Under the lid of a growth reactor hangs a graphite disc of 8 kg, the ceiling. A water-cooled gas injector comes down through its middle, and one piece on the injector's end has to hold the disc up against the lid.

- Injector: stainless 316L, with an M64 x 1.5 male thread over its lowest 10 mm. Two inner tubes reach up to 13 mm below this end, with lips 60 mm across.
- Ceiling: bore 65 mm, underside flat and 6 mm above the injector's end.
- Gas leaves sideways just below the injector's end and flows outward under the ceiling. Nothing else may hang below that end, and there should be no step that stirs the flow.
- Hydrogen and ammonia; the ceiling glows while the injector stays cool.
- The piece comes off by hand tool from below whenever the ceiling is changed.
- 40 a year.

Heat decides the material. The nut is hot and its male thread is cool, so the nut grows away from it. Over 500 K, stainless would open by about 0.5 mm on 64 mm; molybdenum opens by 64 x 5e-6 x 500 = 0.16 mm and keeps its grip. It also stands hot hydrogen.

The nut is turned, with the M64 x 1.5 thread right through. It is 6 mm high, so it ends flush with the injector. Its top is 120 mm across and bears on the ceiling round the 65 mm bore; for 80 N that is ample. From 90 mm at the lower face it slopes out to 120 mm, 2 mm below the ceiling, so the gas meets a ramp and only a low edge.

Flats or a hexagon would disturb the flow. Two 4 mm holes, 78 mm apart, take a pin spanner instead. The nut's thread is 62.4 mm inside, so it comes down over the 60 mm lips. The spanner has to pass them too: a tube with its pins in the rim, more than 60 mm in bore and 13 mm deep.

The model, in FreeCAD:

```python
"""Ceiling nut, the way up that it is fitted.

z is the height in the machine: the ceiling's underside lies at 1402, the injector's end at 1396.
"""

import FreeCAD as App
import Part
from FreeCAD import Vector

CEILING_Z = 1402
INJECTOR_D = 64


def turned(*profile):
    """Revolves a profile of (diameter, z) about z."""
    points = [Vector(d / 2, 0, z) for d, z in profile]
    face = Part.Face(Part.makePolygon(points + points[:1]))
    return face.revolve(Vector(0, 0, 0), Vector(0, 0, 1), 360)


INJECTOR_LEVELS = (CEILING_Z - 6, CEILING_Z - 12, CEILING_Z - 19)  # the injector's end, then the undersides of the two lips below it


def make_ceiling_nut():
    nut = turned((INJECTOR_D, INJECTOR_LEVELS[0]), (90, INJECTOR_LEVELS[0]), (120, CEILING_Z - 2), (120, CEILING_Z), (INJECTOR_D, CEILING_Z))
    for x in (-78 / 2, 78 / 2):  # for a pin spanner
        nut = nut.cut(Part.makeCylinder(4 / 2, CEILING_Z - INJECTOR_LEVELS[0], Vector(x, 0, INJECTOR_LEVELS[0])))
    return nut


result = make_ceiling_nut()
Part.show(result)
```
